This closes the left end of a vacuum robot's brush head and carries the roller's drive. Datum: the roller's axis, and the housing's left end face.

The open housing end spans 22 mm ahead to 26 behind the axis, and 15 below to 22 above. It has pilot holes for two 2.2 mm tapping screws: one 22 mm behind the axis and 18 up, the other 25.5 ahead and 2 up. On the axis sits a 10 × 19 × 5 ball bearing, from 2 mm inside the face to 3 outside. A pulley with a 29.5 mm flange turns in it. The 6 mm belt runs 4 to 10 mm outside the face, to a motor 40.5 ahead and 13 up. The motor's front lies on the face, with its body inward. It has a 10 mm nose and two M2.5 holes 8 mm from its axis. The belt must be adjustable.

The head swings in a 5.3 mm chassis seat, 62 mm ahead at axis height and up to 7 mm inward. Room outward is 18 mm, cover included. Peak roller torque is 0.2 N·m, or 10.5 N at the floor. 50,000 a year.

One ABS moulding does four jobs, so bearing, motor and pivot hold their positions without added tolerances.

A 2 mm plate closes the housing. From it a 1.6 mm wall rises to 11.5 mm round both pulleys and keeps hair off the belt; a separate cover shuts it. The wall clears the flange by about 0.4 mm.

The bearing seat is 0.08 under size. That strains its 1.8 mm wall by 0.4 %, which ABS stands.

The motor's nose and screw holes are slots, 0.4 mm each way along the line between the pulleys. Sliding the motor sets the tension.

An arm 3 mm thick runs forward to a 5 mm stub, 5.5 long. Half the floor drag, 5.3 N acting 3 mm from the root, bends the stub with 1.3 MPa.

Two screws hold the case to the housing and two bosses take the cover's screws. All walls draw one way or the other along the roller's axis.

CAD program (FreeCAD, mm):

```python
"""Belt case. Its z runs to the left from the housing's end, x to the rear, y up."""

import math
import FreeCAD as App
import Part
from FreeCAD import Vector

DRAFT = 0.7
GRIP = 2.4
SMALL_PILOT = 1.7
SMALL_CLEAR = 2.5
SMALL_BOSS = 5
PRESS = 0.08
MOTOR_SCREW_R = 8
MOTOR_NOSE = 10
ROLLER_Y = 6
ROLLER_D = 38
ROLLER_Z = ROLLER_D / 2
HOUSING_Y = (-20, 28)
HOUSING_LOW_Z = 4
HOUSING_TOP_Z = 41
SWING_Y = 68
SWING_D = 5
ROLLER_MOTOR = (-40.5, 13)  # in the belt case's own frame
BELT_PITCH = 2
BELT_TEETH = (10, 44)
BELT_CASE_SCREWS, BELT_COVER_SCREWS, BELT_SPLIT = ((22, 18), (-25.5, 2)), ((-14, 22.5), (-29, -7.5)), 11.5
SIDES = (1, -1)


def polar(r, angle, x=0, y=0):
    return x + r * math.cos(math.radians(angle)), y + r * math.sin(math.radians(angle))


def wrap(circles, z):
    """The outline of a belt round circles (x, y, r), which are listed anticlockwise."""
    pairs = list(zip(circles, circles[1:] + circles[:1]))
    out = [math.degrees(math.atan2(b[1] - a[1], b[0] - a[0]) - math.acos((a[2] - b[2]) / math.dist(a[:2], b[:2]))) for a, b in pairs]
    edges = []
    for k, (a, b) in enumerate(pairs):
        span = (out[k] - out[k - 1]) % 360
        arc = [Vector(*polar(a[2], out[k - 1] + span * f, *a[:2]), z) for f in (0, 0.5, 1)]
        edges.append(Part.Arc(*arc).toShape())
        edges.append(Part.LineSegment(arc[2], Vector(*polar(b[2], out[k], *b[:2]), z)).toShape())
    return Part.Wire(edges)


def prism(circles, z0, z1, draft=0):
    """The wrapped circles raised from z0 to z1. It has its size at z0 and narrows by the draft."""
    if not draft:
        return Part.Face(wrap(circles, z0)).extrude(Vector(0, 0, z1 - z0))
    inset = abs(z1 - z0) * math.tan(math.radians(draft))
    return Part.makeLoft([wrap(circles, z0), wrap([(x, y, r - inset) for x, y, r in circles], z1)], True, True)


def rod(r0, r1, z0, z1, x=0, y=0):
    """A round bar of radius r0 at z0 and r1 at z1."""
    base, axis = Vector(x, y, z0), Vector(0, 0, z1 - z0)
    if r0 == r1:
        return Part.makeCylinder(r0, abs(z1 - z0), base, axis)
    return Part.makeCone(r0, r1, abs(z1 - z0), base, axis)


def disc(d, z0, z1, x=0, y=0, draft=0):
    """A round prism with diameter d at z0, which narrows by the draft."""
    return rod(d / 2, d / 2 - abs(z1 - z0) * math.tan(math.radians(draft)), z0, z1, x, y)


def seat(d, mouth, floor, x=0, y=0):
    """A bore that grips: straight at its floor, with a drafted lead-in before."""
    grip = floor + math.copysign(GRIP, mouth - floor)
    return [rod(d / 2, d / 2, floor, grip, x, y), rod(d / 2, d / 2 + 0.05 * abs(mouth - grip), grip, mouth, x, y)]


def spigot(d, root, tip, x=0, y=0):
    """A journal for a bearing: straight at its root, and drafted toward the tip."""
    grip = root + math.copysign(GRIP, tip - root)
    return [rod(d / 2, d / 2, root, grip, x, y), rod(d / 2, d / 2 - 0.02 * abs(tip - grip), grip, tip, x, y)]


def pulley_r(count):
    return count * BELT_PITCH / (2 * math.pi) - 0.254  # over the teeth, for GT2 belt


def belt_plan(by=0):
    return [(0, 0, pulley_r(BELT_TEETH[1]) + 3.1 - by), (*ROLLER_MOTOR, 15 - by)]


ROLLER_MOTOR_SCREWS = [polar(MOTOR_SCREW_R, a, *ROLLER_MOTOR) for a in (72, 252)]

(y0, y1) = HOUSING_Y
left, right = ROLLER_Y - y1 - 0.2, ROLLER_Y - y0
low, top = HOUSING_LOW_Z - ROLLER_Z, HOUSING_TOP_Z - ROLLER_Z
plate = prism([(left + 1, low + 1, 1), (right - 1, low + 1, 1), (right - 1, top - 1, 1), (left + 1, top - 1, 1)], 0, 2, 1)
arm = prism([(ROLLER_Y - SWING_Y, 0, 4.4), (*ROLLER_MOTOR, 12)], 0, 3)  # the head's left arm and stub

case = prism(belt_plan(), 0, BELT_SPLIT, 0.8)
for p in BELT_COVER_SCREWS:
    case = case.fuse(disc(SMALL_BOSS + 0.4, 0, BELT_SPLIT, *p, 0.8))
case = case.fuse(plate).fuse(arm).removeSplitter()
case = case.cut(prism(belt_plan(1.6), BELT_SPLIT, 2, 0.8))

for part in spigot(SWING_D, 0, -5.5, ROLLER_Y - SWING_Y, 0):
    case = case.fuse(part)
case = case.fuse(disc(22.6, 0, -3.4, draft=DRAFT))
case = case.fuse(disc(22.6, 2, 3)).removeSplitter()

cuts = seat(19 - PRESS, 3, -2)
cuts.append(disc(16, -2, -4, draft=-5))
slots = [(ROLLER_MOTOR, MOTOR_NOSE + 0.1)] + [(p, 2.7) for p in ROLLER_MOTOR_SCREWS]  # the motor slides to set the belt's tension
cuts += [prism([(*polar(s * 0.4, 162, *p), d / 2) for s in SIDES], 0, 2) for p, d in slots]
cuts += [disc(SMALL_CLEAR, 0, 2, *p) for p in BELT_CASE_SCREWS]
# Drafted holes for tapping screws; SMALL_PILOT is their size 4 below the mouth.
cuts += [disc(SMALL_PILOT + 0.08, BELT_SPLIT, 3, *p, 0.6) for p in BELT_COVER_SCREWS]
for tool in cuts:
    case = case.cut(tool)

result = case.removeSplitter()
Part.show(result)
```
